- Joins a drone's arm tube to its folding hinge. Datum: pivot axis; sizes in mm.
- Pivot: two flanged bushes, 7 outside, barrels 3 long, flanges 11 x 1, in a fork gap of 21.
- Tube: 20 outside, axis 9 above the pivot, end 14 out. A 2 mm notch there must fix its rotation. Three leads run through it, and enter by a rubber sleeve grommet, 9 inside, 11 outside and 6 long.
- Open, the tube rises 4° and the fork's flat nose, square to it, stops the arm 8 out.
- A 4 mm latch pin sits 14 behind and 4 above the pivot. It slides level, 5 back and 1.5 forward, and must hold the arm open without play, and again 80° lower. A sprung plunger, 8 across, carries it in the middle of the gap and ends 4 in front of it.
- Fold stop on the fork: a face 12.5 to 17 above the pivot, in a plane 3.44 from it, normal 16° above outward.
- Load: 19 N up, 302 out. Outdoors.
- 1,200 a year.

Thrust makes 5.7 N m about the pivot, so the stop should be high. A flange 4 mm thick reaches 22 mm above the pivot and meets the fork's nose there. Tail, flange and barrel are one milled piece of 6061.

The tail is two cheeks, 18.94 mm over all, which with the bush flanges leaves 0.06 mm in the gap. They carry one lobe of 16.5 mm radius. Its upper flank tapers 6° to the pin's travel, so the pin wedges and takes up play. Folded, that flank lies on the fold stop and the pin drops under the other flank with 0.1 mm of play. In between, the drawn pin passes the lobe's arc, which is centred on the pivot, so nothing jams.

The barrel is 25 mm outside and holds 33 mm of tube. A 1.2 mm slit underneath and two M3 lugs clamp it. A 2 mm hole takes a pin for the tube's notch, and an 11 mm bore, 6 mm long, holds the grommet for the leads.

CAD program (CadQuery, mm):

```python
"""Arm socket, drawn with the tube level: x runs out along it from the pivot axis, z up.
The open arm rises by RISE, so the latch pin and the fold stop are turned by that angle here."""

import math
import cadquery as cq

M3 = 3
M3_CLEAR = 3.4
LEAD_IN = 0.4
EDGE = 0.3
KEY_D = 2
KEY_INSET = 4
RISE = 4
FOLD = 80
BUSH_D = 7
BUSH_FLANGE = (11, 1)
BUSH_PLAY = 0.06
FORK_GAP = 21
STOP_X = 8
LATCH_X = -14
LATCH_Z = 4
LATCH_D = 4
LATCH_WEDGE = 6
FOLDED_PLAY = 0.1
TAIL_R, TAIL_GAP, TAIL_BOSS_R, TAIL_BLEND = 16.5, 12, 8, 3.2
TAIL_W = FORK_GAP - 2 * BUSH_FLANGE[1] - BUSH_PLAY
OPEN_FLANK = LATCH_Z * math.cos(math.radians(LATCH_WEDGE)) - LATCH_X * math.sin(math.radians(LATCH_WEDGE)) - LATCH_D / 2  # from the pivot
FOLDED_FLANK = LATCH_Z + LATCH_D / 2 + FOLDED_PLAY
TUBE_UP, BARREL_D, BARREL_END, BORE_X, FLANGE_T, FLANGE_W, FLANGE_TOP = 9, 25, 47, 14, 4, 26, 22
KEEL_Z, LUG_W, LUG_X, LUG_Z, LUG_R, SLIT = -3.7, 12, (24, 42), -7.2, 3.5, 1.2
CABLE_BORE = 11
ARM_D = 20
ON_FLOOR = (False, True, False)


def turned(point, angle):
    c, s = math.cos(math.radians(angle)), math.sin(math.radians(angle))
    return (point[0] * c - point[1] * s, point[0] * s + point[1] * c)


def near(body, *points):
    """The edges that lie nearest to the given points."""
    return body.newObject([body.edges(cq.selectors.NearestToPointSelector(p)).val() for p in points])


def on_flank(distance, normal, radius):
    """Where a line, at that distance from the origin along the normal's angle, crosses a circle."""
    return turned((radius, 0), normal + math.degrees(math.acos(distance / radius)))


def mouth(d, edge, point, inward):
    """The lead-in of a hole that goes inward from the point."""
    return cq.Solid.makeCone(d / 2 + edge, d / 2, edge, cq.Vector(*point), cq.Vector(*inward))


def make_tail():
    """The socket's tail, with one lobe. Open, the latch pin wedges on the lobe's upper flank; folded, that flank lies on the
    fork's fold stop and the pin drops under the other. Between the two the pin rides on an arc about the pivot, and is not lifted."""
    open_tip, open_root = (on_flank(OPEN_FLANK, 90 + LATCH_WEDGE - RISE, r) for r in (TAIL_R, TAIL_BOSS_R))
    folded_tip, folded_root = (on_flank(FOLDED_FLANK, 90 + FOLD - RISE, r) for r in (TAIL_R, TAIL_BOSS_R))
    heel, crown, root = (0, -TAIL_BOSS_R), (0, TAIL_BOSS_R), STOP_X + FLANGE_T / 2
    tail = (
        cq.Workplane("XZ", origin=(0, TAIL_W / 2, 0))
        .moveTo(*folded_tip)
        .radiusArc(open_tip, TAIL_R)
        .lineTo(*open_root)
        .radiusArc(crown, TAIL_BOSS_R)
        .lineTo(STOP_X, TAIL_BOSS_R)
        .lineTo(STOP_X, FLANGE_TOP - 4)
        .lineTo(root, FLANGE_TOP - 4)
        .lineTo(root, KEEL_Z)
        .lineTo(STOP_X, KEEL_Z)
        .lineTo(*heel)
        .radiusArc(folded_root, TAIL_BOSS_R)
        .close()
        .extrude(TAIL_W)
    )
    corners = [(x, 0, z) for x, z in ((STOP_X, TAIL_BOSS_R), open_root, folded_root)]
    tail = near(tail, *corners).fillet(TAIL_BLEND)
    return tail.cut(cq.Workplane("XY").box(3 * TAIL_R, TAIL_GAP, 3 * FLANGE_TOP))


def make_barrel():
    front = STOP_X + FLANGE_T
    length = BARREL_END - front
    rib = cq.Workplane("XY", origin=(front, 0, LUG_Z - LUG_R)).box(
        length, LUG_W, TUBE_UP - LUG_Z + LUG_R, centered=ON_FLOOR
    )
    barrel = cq.Workplane("YZ", origin=(front, 0, TUBE_UP)).circle(BARREL_D / 2).extrude(length).union(rib)
    middle = front + length / 2
    return near(barrel, (middle, -LUG_W / 2, KEEL_Z), (middle, LUG_W / 2, KEEL_Z)).fillet(4.2)


def lug_reliefs():
    """What is cut from the rib under the barrel to leave two clamp lugs."""
    behind = (
        cq.Workplane("XY", origin=(STOP_X, 0, KEEL_Z - 20))
        .box(LUG_X[0] - LUG_R - STOP_X, BARREL_D, 20, centered=ON_FLOOR)
        .edges(">X and >Z")
        .fillet(3.2)
    )
    between = (
        cq.Workplane("XY", origin=(LUG_X[0] + LUG_R, 0, KEEL_Z - 20))
        .box(LUG_X[1] - LUG_X[0] - 2 * LUG_R, BARREL_D, 20, centered=ON_FLOOR)
        .edges("|Y and >Z")
        .fillet(3.2)
    )
    return behind.union(between)


def make_flange():
    return (
        cq.Workplane("XY", origin=(STOP_X, 0, KEEL_Z))
        .box(FLANGE_T, FLANGE_W, FLANGE_TOP - KEEL_Z, centered=ON_FLOOR)
        .edges("|X and >Z")
        .fillet(5)
    )


socket = make_barrel().union(make_flange()).union(make_tail()).cut(lug_reliefs())

# arm bore, cable bore and the clamp's slit
arm_bore = cq.Workplane("YZ", origin=(BORE_X, 0, TUBE_UP)).circle(ARM_D / 2).extrude(BARREL_END - BORE_X)
cable_bore = cq.Workplane("YZ", origin=(STOP_X, 0, TUBE_UP)).circle(CABLE_BORE / 2).extrude(BARREL_END - STOP_X)
slit = cq.Workplane("XY", origin=(0, 0, TUBE_UP - 30)).box(BARREL_END, SLIT, 30, centered=ON_FLOOR)
socket = (
    socket.cut(arm_bore)
    .cut(cable_bore)
    .cut(cq.Workplane(obj=mouth(ARM_D, LEAD_IN, (BARREL_END, 0, TUBE_UP), (-1, 0, 0))))
    .cut(slit)
)

# cross holes: pivot bush, clamp screws and key
lugs = [(x, LUG_Z) for x in LUG_X]
bush_hole = cq.Workplane("XZ", origin=(0, TAIL_W, 0)).circle(BUSH_D / 2).extrude(2 * TAIL_W)
screw_holes = cq.Workplane("XZ", origin=(0, LUG_W, 0)).pushPoints(lugs).circle(M3 / 2).extrude(2 * LUG_W)
clear_holes = cq.Workplane("XZ").pushPoints(lugs).circle(M3_CLEAR / 2).extrude(LUG_W)
key_hole = cq.Workplane("XZ").center(BORE_X + KEY_INSET, TUBE_UP).circle(KEY_D / 2).extrude(BARREL_D)
socket = socket.cut(bush_hole).cut(screw_holes).cut(clear_holes).cut(key_hole)
for side in (-1, 1):
    socket = socket.cut(cq.Workplane(obj=mouth(BUSH_D, EDGE, (0, side * TAIL_W / 2, 0), (0, -side, 0))))

result = socket
```
